The thumb presses this part to throw off a pipette's tip. It also keeps the volume knob from turning. Datum: a clip face on the push link, with x measured from the pipette's axis toward the thumb.

- Link: 2 mm steel rod at x = 9.5 mm, its end 10 mm above the datum with a 1.6 mm flat. It is knurled for 4.5 mm inside the part, and must stay fixed there.
- Handle: 19.8 mm bore with a side groove 1.7 mm wide reaching 10.6 mm from the axis. Its top lies 41.9 mm up at x = 9.5 mm, and must stop the part after 5.5 mm. Round the link, from 6 mm below the datum to 12 mm above it, the bore opens into a hollow that reaches at least x = 14.8 mm.
- Knob: 16.8 mm across, standing inside from 33 mm up and sinking 13.5 mm. Its keyway, 1.7 mm wide above a mouth that flares for 4 mm, starts 7.35 mm from the axis, on the same side as the handle's groove; it ends 59.5 mm up.
- A fixed barrel, 14.6 mm across, rises to 18.5 mm.
- Loads: 30 N down at x = 16 mm; 0.15 N m of twist from the knob.
- Ethanol wipes; steam at 121 °C.
- 20,000 a year.

The thumb pushes 6.5 mm outside the link, so the part wants to tip by 30 × 6.5 = 195 N mm. A collar round the knob, sliding in the handle's bore, takes that moment. Its wall is 0.9 mm, which fits between knob and handle with running room on both sides.

PP stands the steam and the ethanol. The mould opens sideways, with one core for the collar from above and a pin for the link's hole from below. Under the collar only a leg remains, which joins it to the link.

The thumb ledge reaches 20.4 mm from the axis and is about 3.3 mm thick at its root, where bending makes some 6 MPa. The link presses into a 1.9 mm hole, 10 mm deep; 30 N on its end is 15 MPa, half of PP's yield. Steam slackens a plain press in PP, so the link's knurl has to hold it. One 1.4 mm key outside runs in the handle's groove. Another inside guides the knob, and its point helps to find the keyway. The knob's 150 N mm puts 19 N on the inner key, 8 mm from the axis, and 15 N on the outer one; both see about 3 MPa on their flanks.

The model, in CadQuery:

```python
"""Ejector pad."""

from math import radians, sqrt, tan
import cadquery as cq

DRAFT = 0.6  # degrees, on the collar's bore and outside
SLOPE = tan(radians(DRAFT))
TIP_SEAT = 7
TIP_L = 50
CONE_Z = TIP_L - TIP_SEAT  # from the tip's point up to the pipette's own lower end; it cancels out in this part
KEY_W = 1.4
KEY_L = 9.5
KEY_R = 7.6
KEY_OUT = 10.4
KEY_TOP = CONE_Z + 205.5
PAD_Z, PAD_D, PAD_WALL, COLLAR_END, LEG_X = CONE_Z + 160, 18.4, 0.9, 30, 7
LEDGE_TOP = [(-12, 55), (0, 54), (9.5, 50.7), (16, 47), (23, 41.7)]
LEDGE_UNDER = [(-12, 53.2), (0, 51.5), (9.5, 47.4), (16, 43.8), (23, 39.7)]
LEDGE_D, LEDGE_X, LEDGE_NOSE = 21, 20.4, 14
LINK_X = 9.5
LINK_D = 2
LINK_Z = CONE_Z + 122
LINK_L = 48
BOSS_D = 3.6
LINK_PRESS = 0.1


def revolved(*outline):
    """The solid of an outline of (radius, z) about the axis."""
    return cq.Workplane("XZ").polyline(outline).close().revolve(360, (0, 0, 0), (0, 1, 0))


def drafted(d, z0, z1):
    """A round of diameter d at z0, which widens toward z1 as a core does."""
    return revolved((0, z0), (d / 2, z0), (d / 2 + SLOPE * abs(z1 - z0), z1), (0, z1))


def crowned(top, under, crown, half=13):
    """The solid between two side curves; both faces fall away by crown toward its sides."""
    sections = []
    for y, fall in ((half, crown), (0, 0), (-half, crown)):
        upper = [(x, z - fall) for x, z in top]
        lower = [(x, z + fall) for x, z in under]
        section = (
            cq.Workplane("XZ", origin=(0, y, 0))
            .spline(upper)
            .lineTo(*lower[-1])
            .spline(lower[-2::-1], includeCurrent=True)
            .close()
        )
        sections.append(section.val())
    return cq.Workplane(obj=cq.Solid.makeLoft(sections))


def mirrored(half):
    """The whole outline, from the points of its right half."""
    return [*half, *[(-u, v) for u, v in half[::-1]]]


def collar_bore():
    return drafted(PAD_D - 2 * PAD_WALL, 0, LEDGE_TOP[0][1] + 2)


grip = LINK_Z + LINK_L - PAD_Z

lean = (LEDGE_D - LEDGE_NOSE) / 2 / (LEDGE_X - LEDGE_NOSE / 2)
(x0, y0), (x1, y1) = [
    (x + d / 2 * lean, d / 2 * sqrt(1 - lean**2))
    for x, d in ((0, LEDGE_D), (LEDGE_X - LEDGE_NOSE / 2, LEDGE_NOSE))
]
ledge = (
    cq.Workplane("XY")
    .moveTo(x0, y0)
    .threePointArc((-LEDGE_D / 2, 0), (x0, -y0))
    .lineTo(x1, -y1)
    .threePointArc((LEDGE_X, 0), (x1, y1))
    .close()
    .extrude(60)
    .intersect(crowned(LEDGE_TOP, LEDGE_UNDER, 0.4))
    .faces("%BSPLINE")
    .edges()
    .fillet(0.6)
)

middle = [(x, (z + w) / 2) for (x, z), (_, w) in zip(LEDGE_TOP, LEDGE_UNDER)]
pad = (
    drafted(PAD_D, 0, 60)
    .intersect(crowned(middle, [(-12, -1), (23, -1)], 0))
    .union(ledge)
    .cut(collar_bore())
)

# below the collar only a leg is left
below = (
    cq.Workplane("XZ")
    .polyline([(-12, 0), (LEG_X, 0), (LEG_X, COLLAR_END / 2), (2, COLLAR_END), (-12, COLLAR_END)])
    .close()
    .extrude(12, both=True)
)
pad = pad.cut(below)

# keys the collar to the handle
handle_key = cq.Workplane("XY", origin=(0, PAD_D / 2, COLLAR_END)).box(
    KEY_W, KEY_OUT - PAD_D / 2, KEY_L, centered=(True, False, False)
)

# a pointed key for the knob
knob_key = (
    cq.Workplane("XZ", origin=(0, KEY_R, 0))
    .polyline(mirrored([(KEY_W / 2, COLLAR_END), (KEY_W / 2, KEY_TOP - PAD_Z - 1), (0.1, KEY_TOP - PAD_Z)]))
    .close()
    .extrude(KEY_R - PAD_D / 2)
)

boss = cq.Workplane("XY").center(LINK_X, 0).circle(BOSS_D / 2).extrude(grip + 1.2)
link_hole = cq.Workplane("XY").center(LINK_X, 0).circle((LINK_D - LINK_PRESS) / 2).extrude(grip)

result = pad.union(handle_key).union(knob_key).union(boss).cut(link_hole)
```
